A 39 kg motor, reckoned at 50 kg for the lift, hangs from two points while it is fitted. This part is the rear one; the other is at the front. Positions are seen on the motor's flat rear face, across and up from the shaft axis.

- Threads for M8 screws lie at 48 across, 83 up, and at 76 across, 76 up. The second screw also holds the rear cover.
- The top of the motor is 95 mm up. A hook up to 16 mm thick must pass above it. A signal plug lies crosswise on top, from 24 mm on the other side of the axis to 30 mm across; it reaches 126 mm up and comes within 7 mm of the rear face.
- The eye should lie within 25 mm of the vertical plane through the axis.
- Each point carries half the weight. With sling legs at 45° that is 245 N upward and 245 N toward the front.
- It must not swing round under load.
- Workshop air with coolant mist. 3,000 a year.

Both screw seats and the eye lie in one plane, so it is a flat plate, laser cut from 4 mm S355, tumbled and painted. No bend is needed.

A strap 36 mm wide leans from the first screw back toward the axis and puts a 20 mm eye 20 mm across and 124 mm up. The eye's lower edge is then 19 mm above the motor. The hook's tip needs the room of the signal plug, so the plug must be off while the motor hangs. A foot 20 mm wide reaches the second screw, and two screws stop the lug from turning. The inner corners between strap and foot are rounded by 4 mm.

The pull toward the front is the hard case, because it bends the plate across its thin side. From the edge of the screw head to the far side of the eye is 53.5 mm: 245 x 53.5 / 96 = 137 MPa, against a yield of 355 MPa. That is enough at 45°, but flatter sling legs would use up the margin quickly.

The part in OpenSCAD (millimetres):

```openscad
// Lifting lug. The origin is its own screw, 48 across and 83 up from the shaft axis; z points to the motor's front.

$fn = 96;
eps = 0.01;

CLEAR = 9;  // clearance hole of an M8 screw
BOLT_CIRCLE = 215;
CORNER = BOLT_CIRCLE / 2 * cos(45);  // the cover screw lies this far across and up from the shaft axis
LUG_T = 4;
LUG_REACH = 50;
LUG_ANGLE = 124;
LUG_EYE_R = 18;
LUG_FOOT_R = 10;
LUG_HOLE = 20;
LUG_AT = [48, 83];
LUG_HOLES = [[0, 0], [CORNER - LUG_AT[0], CORNER - LUG_AT[1]]];

// a slot from the origin, length between the centres of its ends
module slot(length, angle, r) {
    rotate(angle)
        hull() {
            circle(r);
            translate([length, 0]) circle(r);
        }
}

module plan() {
    foot = LUG_HOLES[1];
    // fillets where the foot meets the strap
    offset(r = -LUG_T) offset(delta = LUG_T)
        union() {
            slot(LUG_REACH, LUG_ANGLE, LUG_EYE_R);
            slot(norm(foot), atan2(foot[1], foot[0]), LUG_FOOT_R);
        }
}

// its foot lies under a screw of its own and a cover screw, so that it can't turn
module lug() {
    difference() {
        linear_extrude(LUG_T) plan();
        for (p = LUG_HOLES)
            translate([p[0], p[1], -eps])
                cylinder(d = CLEAR, h = LUG_T + 2 * eps);
        rotate(LUG_ANGLE)
            translate([LUG_REACH, 0, -eps])
                cylinder(d = LUG_HOLE, h = LUG_T + 2 * eps);
    }
}

lug();
```
